Background: the cover of a three-pole fuse holder has a frame of glass-filled PA6. This part closes the field in its middle and holds three sliding windows in place. Heights are from the centre of the face.

Requirements:
- Follow the frame's convex face, radius 1,070 mm, and its sides, 245 mm apart at the rear edge, 55 mm behind the crown.
- Fill a field from -89.5 to +72 mm at the sides, and from -94.5 to +79.5 mm in the middle. There the frame is set back 2.1 mm at the sides and 4.7 mm in front, where its rails and props come up to 2 mm below the face.
- Go on from the front by hand and stay on. The frame's side rims have notches 11 mm wide and 4 mm deep at heights -77.5 and +63.
- Show the fuses at 0 and ±78 mm. Each clear pane behind is 39 mm wide and slides 5 mm either way. Its 3.5 mm probe holes rest at -82.3 and +64.8; they must be hidden at rest and free after sliding.
- 4,000 a year.

Heat and moisture move polyamide, so I use the frame's own grade and the two grow alike. It is injection moulded as an even 2 mm shell, curved at the front, with wings that wrap the frame's sides back to its rear edge.

Four beads inside the wings, 10 mm wide and 1.6 mm high, click behind the frame's rim at the notches. A small heel stands in the corner in front of each. The beads' catch faces need slides in the tool.

The three openings are 27 mm wide and run from -80 to +62.5 mm. A resting probe hole lies 2.3 mm beyond the edge, so the panel covers its 1.75 mm radius. After 5 mm of sliding it is 2.7 mm inside the opening and wholly free. The panes are 12 mm wider than the openings and can't come out. Small nibs about halfway up reach 0.8 mm into each opening.

The part in CadQuery (millimetres):

```python
"""Front panel. Of the frame's grade, so that heat and moisture move both alike.

The centre of the face is at y = -58, z = 232; y runs to the rear and z up.
"""

from math import radians, sqrt, tan
import cadquery as cq

DRAFT = 0.6
LEAN = tan(radians(DRAFT))
WALL = 2.5
PLAY = 0.2
HALF = 125
MID = 220
BOTTOM = MID - 162
PITCH = 78
POLES = (-PITCH, 0, PITCH)
BACK = 98
FACE_R, FACE_Y, FACE_Z = 1070, -58, 232
COVER_HALF = 122.5
COVER_REAR = -3
COVER_TOP = 410
BAND_LOW, BAND_HIGH = (142.5, 137.5), (304, 311.5)  # at the sides, in the middle
PANEL_T = 2
BEADS = (BAND_LOW[0] + 12, BAND_HIGH[0] - 9)
BEAD_W = 10
BEAD_H = 1.6
BEAD_NOTCH = COVER_REAR - 4
BEAD_HEEL = -52
SIGHT_W = 27
SIGHT_LOW = 152
SIGHT_HIGH = 294.5
NIB_Z = 222


def face_at(z, depth=0):
    """A place in y and z on the cover's convex face, or under it."""
    return FACE_Y + FACE_R - sqrt((FACE_R - depth) ** 2 - (z - FACE_Z) ** 2), z


def cover_plan(inset):
    """The cover's width, with its draft."""
    near, far = ((COVER_HALF - inset + (y - COVER_REAR) * LEAN, y) for y in (FACE_Y - 10, BACK))
    return (
        cq.Workplane("XY")
        .polyline([near, far, (-far[0], far[1]), (-near[0], near[1])])
        .close()
        .extrude(COVER_TOP + 10)
    )


def vault(depth, inset=0):
    """All that lies deeper than this under the convex face and the sides."""
    return (
        cq.Workplane("YZ")
        .moveTo(*face_at(BOTTOM, depth))
        .threePointArc(face_at(FACE_Z, depth), face_at(COVER_TOP, depth))
        .lineTo(10, COVER_TOP)
        .lineTo(10, BOTTOM)
        .close()
        .extrude(HALF, both=True)
        .intersect(cover_plan(inset))
    )


def band_outline(y):
    """The outline of the front panel's field at this y, with its draft."""
    draft = (y - (FACE_Y - 2)) * LEAN
    low_end, low_mid = (z + draft for z in BAND_LOW)
    high_end, high_mid = (z - draft for z in BAND_HIGH)
    return (
        cq.Workplane("XZ", origin=(0, y, 0))
        .moveTo(-HALF, low_end)
        .threePointArc((0, low_mid), (HALF, low_end))
        .lineTo(HALF, high_end)
        .threePointArc((0, high_mid), (-HALF, high_end))
        .close()
        .val()
    )


def sight():
    """A window opening, with arched ends and nibs over its edges."""
    w, low, high = SIGHT_W / 2, SIGHT_LOW, SIGHT_HIGH
    nib = w - 0.8
    return (
        cq.Workplane("XZ", origin=(0, FACE_Y - 1, 0))
        .moveTo(-w, low + 3)
        .threePointArc((0, low), (w, low + 3))
        .lineTo(w, NIB_Z - 4)
        .lineTo(nib, NIB_Z - 4)
        .lineTo(nib, NIB_Z + 4)
        .lineTo(w, NIB_Z + 4)
        .lineTo(w, high - 5)
        .threePointArc((0, high), (-w, high - 5))
        .lineTo(-w, NIB_Z + 4)
        .lineTo(-nib, NIB_Z + 4)
        .lineTo(-nib, NIB_Z - 4)
        .lineTo(-w, NIB_Z - 4)
        .close()
        .extrude(-12)
    )


band = cq.Workplane(obj=cq.Solid.makeLoft([band_outline(FACE_Y - 2), band_outline(COVER_REAR)]))
panel = band.intersect(vault(0)).cut(vault(PANEL_T, PANEL_T))

for x in POLES:
    panel = panel.cut(sight().translate((x, 0, 0)))

wing = COVER_HALF - PANEL_T
beads = (  # snap beads
    cq.Workplane("XY")
    .polyline([
        (wing + 1, COVER_REAR),
        (wing, COVER_REAR),
        (wing - BEAD_H, BEAD_NOTCH + 0.8),
        (wing - BEAD_H, BEAD_NOTCH + PLAY),
        (wing + 1, BEAD_NOTCH + PLAY),
    ])
    .close()
    .moveTo(wing - BEAD_H / 2, BEAD_HEEL - WALL / 2)
    .rect(BEAD_H, WALL)  # heel in the corner in front of each
    .extrude(BEAD_W / 2, both=True)
)
beads = beads.union(beads.mirror("YZ"))
for z in BEADS:
    panel = panel.union(beads.translate((0, 0, z)))

result = panel
```
